- Carries a toy car's driven wheel on a bought gear motor.
- z = 0 is the end face of the gear motor's nylon shaft, positive outward. That shaft is 5.4 in diameter with flats 3.7 apart, and has a 1.8 mm bore, 7 deep.
- The wheel's hub has a 1.97 mm bore, chamfered to 2.57 at its inner end, runs from z 1 to z 6.5, and must stop there by itself. The wheel's outer face is at z 12; nothing may stand out past it.
- Torque: 0.04 N m at stall, both ways.
- A child pushes the wheel on with up to 80 N. While the opposite wheel is pushed on, this shaft's outer end is backed by a coin held against it.
- The gear motor end is pressed in before packing.
- 100,000 a year.

Two different bores and a positive stop make this a stepped pin. Headed from cold-heading steel wire, it needs no turning, and both gripping lengths are knurled afterwards so that they carry torque.

The inner end is 1.86 mm in diameter for the 1.8 mm bore and 6.5 mm long, so it doesn't touch bottom. At stall it sees 16 × 0.04/(π × 0.00186³) = 32 MPa, little for steel.

The collar is 1 mm thick and 3.5 mm across. Both presses end on it: it stops at the nylon shaft's face, and the wheel stops at z 1. It stays inside the 3.7 mm flats, and under 80 N it presses on the hub with about 18 MPa.

The outer end is 2 mm in diameter and runs to z 9.5. That leaves 3 mm beyond the hub for the coin to bear on, yet 2.5 mm inside the wheel's outer face. Both tips have 0.3 mm chamfers.

The model, in CadQuery:

```python
"""Output shaft."""

import cadquery as cq

WHEEL_X = 85.5  # inner edge of each wheel
AXLE_D, AXLE_CHAMFER = 2, 0.3
SHAFT_BORE = 1.8
STUB_D, STUB_L = SHAFT_BORE + 0.06, 6.5  # pressed into the shaft's bore at the factory
COLLAR_D, COLLAR_H = 3.5, 1  # both presses end on it
SHAFT_OUT_X = 94  # the stub stands out of the hub

result = (
    cq.Workplane("XY")
    .circle(COLLAR_D / 2)
    .extrude(COLLAR_H)
    .union(
        cq.Workplane("XY")
        .circle(STUB_D / 2)
        .extrude(-STUB_L)
        .faces("<Z")
        .chamfer(AXLE_CHAMFER)
    )
    .union(
        cq.Workplane("XY", origin=(0, 0, COLLAR_H))
        .circle(AXLE_D / 2)
        .extrude(SHAFT_OUT_X - WHEEL_X)
        .faces(">Z")
        .chamfer(AXLE_CHAMFER)
    )
)
```
